- One of the two long flanks of a robot's folding arm; both flanks should be the same piece. 10 a year.
- Datum: elbow axis at x = 0, foot axis at x = 350 mm, z = 0 on the line between them.
- At each axis the flank lies flat on a 32 mm disc. The disc has four M3 threads on a 22 mm circle, on the x and z lines, for clamping.
- Driven discs have four more M3 threads at 45° between these. They take shoulder screws, 4 mm in diameter and 2 mm long, which carry the torque.
- The opposite flank's discs turn freely, so one flank brings in all the torque: 6 N m lasting and 14.7 N m at stall at the foot, 1.8 and 3.9 N m at the elbow.
- Cross pieces are joined to the inner face from x = 45 to 305, with flanges at z = 3.5 to 15.5 and −3.5 to −15.5.
- Dry use.

All the foot's torque enters one flank and bends it in its own plane, so depth counts for more than thickness. I keep the strip at its full 31 mm depth from disc to disc, with no bend or notch, in 1.5 mm 5052. That alloy also welds well to the cross pieces.

The most stressed section runs through two fitted holes. There the modulus is 192 mm³, which gives 31 MPa lasting and 77 MPa at stall, against about 195 MPa yield.

The laser cuts the outline, the 3.4 mm clamp holes and a 5 mm eye at each axis. The 4 mm holes carry the torque on their walls, so they are drilled in a jig. The 2 mm shoulders are longer than the sheet is thick, so those screws seat on the disc without pinching the strip.

Both ends have the full hole pattern, so one piece serves on either side.

CAD program (FreeCAD, mm):

```python
"""Beam side. A flat strip of full depth from disc to disc, since the driven side alone brings the foot's torque into the box.
Drawn lying flat: y here is the datum's z, and the inner face, toward the discs, lies on z = 0 here."""

import math
import FreeCAD as App
import Part
from FreeCAD import Vector

M3_CLEAR = 3.4
FITTED_D = 4
DISC_CIRCLE = 22
DISC_HOLES = [(DISC_CIRCLE / 2, 0), (0, DISC_CIRCLE / 2), (-DISC_CIRCLE / 2, 0), (0, -DISC_CIRCLE / 2)]
FITTED_HOLES = [(u * DISC_CIRCLE / math.sqrt(8), v * DISC_CIRCLE / math.sqrt(8)) for u in (-1, 1) for v in (-1, 1)]  # between the clamp screws; they carry a joint's torque
SHEET_T = 1.5
BEAM_L = 350
BEAM_END = 15.5
BEAM_EYE = 5


def beam_outline():
    a, b = Vector(0, -BEAM_END, 0), Vector(BEAM_L, -BEAM_END, 0)
    c, d = Vector(BEAM_L, BEAM_END, 0), Vector(0, BEAM_END, 0)
    outline = Part.Wire([
        Part.LineSegment(a, b).toShape(),
        Part.Arc(b, Vector(BEAM_L + BEAM_END, 0, 0), c).toShape(),
        Part.LineSegment(c, d).toShape(),
        Part.Arc(d, Vector(-BEAM_END, 0, 0), a).toShape(),
    ])
    return Part.Face(outline)


def hole(diameter, x, y):
    return Part.makeCylinder(diameter / 2, SHEET_T + 2, Vector(x, y, -1))


side = beam_outline().extrude(Vector(0, 0, SHEET_T))
holes = []
for x in (0, BEAM_L):
    holes.append(hole(BEAM_EYE, x, 0))
    holes += [hole(M3_CLEAR, x + u, v) for u, v in DISC_HOLES]
    holes += [hole(FITTED_D, x + u, v) for u, v in FITTED_HOLES]
side = side.cut(holes)

result = side
Part.show(result)
```
